Visitors, children among them, stand next to this robot's left shoulder. The part covers the joint's drive and gives the shoulder its rounded look. Distances are in mm from the point where the shoulder's axes cross.

1. Clear the drive: 56 to the rear, 49 to the front, 55 up. Behind its rear plate, 40 to 48 to the rear, a toothed wheel of 32.5 radius turns with the arm about the fore-and-aft axis; its pinion lies above and inward.
2. The upper arm leaves downward. It swings outward by 0 to 70 degrees about the fore-and-aft axis. A drum of 37 radius on the arm, 58 long fore and aft, turns with it; with the arm hanging, the drum's outer side reaches 14 up.
3. The gap round that drum stays under 4 at every angle.
4. Mounting: a plate whose front face is 38 ahead has M3 threads at 2 inward and 16 up, and at 24 inward and 14 down.
5. Inward, the torso's fixed boss begins at 52.
6. It comes off outward with the arm in place.
7. In front, two leads, 3 and 2 thick, rise from the arm to plugs on the drive, 41 to 50 ahead and up to 22 inward.

Ten a year; the right shoulder takes the mirror image.

A hollow, rounded box with an arch and inner posts, ten times a year, suits powder printing: no tool, and the mirror image costs nothing extra. I use PA12 with a 2.5 mm wall, painted.

The box is 120 mm from front to back, which leaves 1.5 mm behind the drive, and rises to 75 mm. It is open inward and below, so it slides on from outside over the arm. Its lower post sweeps across the two leads in front, so they are unplugged before it goes on or comes off, and plugged in through the open sides with long-nosed pliers once it is on.

In the outer wall, an arch 59.6 mm wide and a round clearance of 37.8 mm radius follow the drum. The gap is 0.8 mm at the top and sides, and since the drum turns about the clearance's own axis, it stays so at all angles. Only towards the lower edge, where the drum curves back behind the wall, does it open, to 3.6 mm at most with the arm about 20 degrees out: still under 4.

Two 9 mm posts reach from the front wall back to the mounting plate, so the screws clamp solid nylon and cannot dent the wall. Their heads sink 2 mm into the face. The lower edge is 20 mm below the axis, with a shallow notch in front for the leads.

By itself, the cap leaves the toothed wheel within a child's reach: it hangs 12.5 mm below the lower edge and is open inward too. As the arm rises, the teeth run up behind the outer wall into a gap that narrows from 8 mm to 1 mm, and can draw a finger in. The cap can't close the inward side itself, since it slides off over the wheel. So I ask the designer of the drive's rear plate for a printed guard with a 1.5 mm wall, 33.5 mm in radius inside round the wheel and 12 mm round the pinion, that encloses both and leaves no gap over 4 mm. If it stopped just past the pinion, a finger could still reach over the top to where the teeth meet.

Only on the outward side is the guard cut off flat, 31 mm from the axis, between 16 mm below the axis and 16 mm above: there its outside, 35 mm in radius, would meet the cap's wall. That wall closes the cut, at most 2.5 mm away. Round the pinion the guard starts 2 mm behind the plate, clear of the motor's screw heads, and is open to the rear, where the pinion's bearing fills it. It covers both faces of the teeth too, because the plate ends 18 mm below the axis; so it is made in two halves, one in front of the wheel and one behind, each with a 1.5 mm face in the 2 mm that is free there. The robot doesn't go among visitors without this guard.

The part in CadQuery (millimetres):

```python
"""Left shoulder cap."""

import cadquery as cq

CLEARANCE = {2: 2.4, 2.5: 2.9, 3: 3.4, 4: 4.5, 5: 5.5, 6: 6.6, 8: 9}
PLATE_T = 5
YOKE_GAP = 66
CAP_X, CAP_D, CAP_Z, CAP_CORNER, CAP_EDGE, PRINT_WALL = (-43, 36), 120, (-20, 75), 36, 15, 2.5
CAP_SCREWS = [(-2, 16), (-24, -14)]
ARCH_TOP = 14
DRUM_R = 37
DRUM_GAP = 0.8
CAP_NOTCH = (-10, 26, 3)  # in the front wall's lower edge: place, wide, high
SLEEVE = (46, 58)
COVER_BOSS = 8


def cap_form(inset):
    return (
        cq.Workplane("XY", origin=(CAP_X[0] - inset, 0, CAP_Z[0]))
        .box(CAP_X[1] - CAP_X[0], CAP_D - 2 * inset, CAP_Z[1] - inset - CAP_Z[0], centered=(False, True, False))
        .edges("|X and >Z")
        .fillet(CAP_CORNER - inset)
        .faces(">X")
        .edges("not <Z")
        .fillet(CAP_EDGE - inset)
    )


cheek, arch = -YOKE_GAP / 2 - PLATE_T, SLEEVE[1] + 2 * DRUM_GAP

arch_cut = cq.Workplane("YZ").center(0, ARCH_TOP - DRUM_R).rect(arch, 2 * DRUM_R).extrude(CAP_X[1] + 1)
drum_cut = cq.Workplane("XZ").circle(DRUM_R + DRUM_GAP).extrude(arch / 2, both=True)
notch = (
    cq.Workplane("XZ")
    .center(CAP_NOTCH[0], CAP_Z[0])
    .rect(CAP_NOTCH[1], 2 * CAP_NOTCH[2])
    .extrude(CAP_D)
    .edges("|Y")
    .fillet(2)
)
bosses = (
    cq.Workplane("XZ", origin=(0, cheek, 0))
    .pushPoints(CAP_SCREWS)
    .circle(COVER_BOSS / 2 + 0.5)
    .extrude(CAP_D / 2 + cheek - 1)
)

cap = cap_form(0).cut(cap_form(PRINT_WALL)).cut(arch_cut).cut(drum_cut).cut(notch).union(bosses)

result = (
    cap.copyWorkplane(cq.Workplane("XZ", origin=(0, -CAP_D / 2, 0)))
    .pushPoints(CAP_SCREWS)
    .cboreHole(CLEARANCE[3], 6.2, 2.01, CAP_D / 2)
)
```
